A magnetic encoder reads the angle of a robot's steel steering column, and this part carries its magnet. From the column's top face as datum, there is a central hole 6.1 mm wide and 3 mm deep below, and the encoder's flat nose stands 11 mm above. The magnet is a disc 6 mm across and 3 mm thick, magnetised across its diameter. The encoder wants it 1 to 2 mm from its nose, and steel must stay at least 6 mm behind it. The column's end is 14 mm across and turns slowly through 66°, under a cover. Ten a year are needed; there is no load beyond the magnet's own weight.

Steel close behind the magnet would short its field, so the holder must be non-magnetic and act as a spacer. I turn it from 6061 bar in one piece.

It rises 9.5 mm above the column. The magnet lies flush in a pocket 3 mm deep, which leaves 1.5 mm to the encoder's nose and 6.5 mm of aluminium between magnet and steel.

A 6 mm spigot, 2.8 mm long, centres the part in the column's hole without touching its floor, so the shoulder seats on the end face. The spigot's edge is chamfered to enter easily. The body is 10 mm across, which leaves a wall of almost 2 mm round the 6.1 mm pocket. Both fits have 0.1 mm for adhesive; with so little load, no screw is needed.

The part in build123d (millimetres):

```python
"""Magnet holder. Lifts the encoder's magnet clear of the steel column, which would short its field."""

from build123d import *

MAGNET_RISE = 9.5
CUT = Mode.SUBTRACT


def xy(z=0):
    return Plane.XY.offset(z)


def polygon(points):
    """The face of a polygon whose corners are (u, v) or (u, v, radius)."""
    area = sum(a[0] * b[1] - a[1] * b[0] for a, b in zip(points, [*points[1:], points[0]]))
    face = Face(Wire.make_polygon([Vector(p[0], p[1]) for p in points[::1 if area > 0 else -1]]))
    for p in points:
        if len(p) > 2 and p[2]:
            face = face.fillet_2d(p[2], [face.vertices().sort_by_distance((p[0], p[1], 0))[0]])
    return face


def discs(plane, points, d, amount, mode=Mode.ADD, each_way=False):
    with BuildSketch(plane) as sketch:
        with Locations(*[tuple(p) for p in points]):
            Circle(d / 2)
    extrude(sketch.sketch, amount, dir=plane.z_dir, both=each_way, mode=mode)


def holes(plane, points, d, reach=12):
    """Holes that reach so far to each side of the plane."""
    discs(plane, points, d, reach, CUT, True)


def turned(profile, plane=Plane.XY, mode=Mode.ADD):
    """A profile of (r, z) or (r, z, corner radius), turned about the plane's normal."""
    with BuildSketch(Plane(plane.origin, plane.x_dir, -plane.y_dir)) as sketch:
        add(polygon(profile))
    revolve(sketch.sketch, Axis(plane.origin, plane.z_dir), mode=mode)


with BuildPart() as part:
    turned([(0, -2.8), (2.7, -2.8), (3, -2.5), (3, 0), (5, 0), (5, MAGNET_RISE), (0, MAGNET_RISE)])
    holes(xy(MAGNET_RISE), [(0, 0)], 6.1, 3)

result = part.part
```
